At the ends of a robot's bumper bars, a short piece leads obstacles past the corner instead of catching on them. Each bar is round tube, 21 mm across with a 1.5 mm wall, cut at 15 degrees where the tip is welded on, so the tip sweeps back by 30 degrees; a ribbed plug with a 1 mm rim closes its free end, and the robot's shell stands 52 mm behind the bar's centre line at the tightest bumper. A loaded robot can lean on the free end with 770 N straight from the front, in mud and rain, and 1,600 tips are needed yearly.

The joint decides the section: the same 21 × 1.5 mm S235 tube, sawn with a matching 15 degree mitre at one end so that the two ovals meet all round. The other end is sawn square for the plug.

Length is the free choice. A longer tip guards more of the corner but comes closer to the shell. At 63 mm along its axis the end lies 31.5 mm behind the bar's centre line. Half the tube adds 9 mm, and the plug's rim half a millimetre, which leaves 11 mm of air.

With 770 N on the end, the lever to the joint is 63 × cos 30° = 55 mm and the moment 42 N m. The tube's section modulus is 418 mm³, so the stress is about 100 MPa, under half the steel's yield. It is powder coated with the welded bumper.

CAD program (build123d, mm):

```python
"""Bar tip."""

from math import radians, tan
from build123d import *

TUBE_D = 21
TUBE_WALL = 1.5
TIP_L = 63
TIP_SWEEP = 30
start = 0
end = TIP_L
start_mitre = TIP_SWEEP / 2
end_mitre = 0

with BuildPart() as length:
    with BuildSketch(Plane.YZ.offset(start - TUBE_D)):
        Circle(TUBE_D / 2)
        Circle(TUBE_D / 2 - TUBE_WALL, mode=Mode.SUBTRACT)
    extrude(amount=end - start + 2 * TUBE_D)
    split(bisect_by=Plane((start, 0, 0), z_dir=(1, tan(radians(start_mitre)), 0)))
    split(bisect_by=Plane((end, 0, 0), z_dir=(-1, tan(radians(end_mitre)), 0)))

result = length.part
```
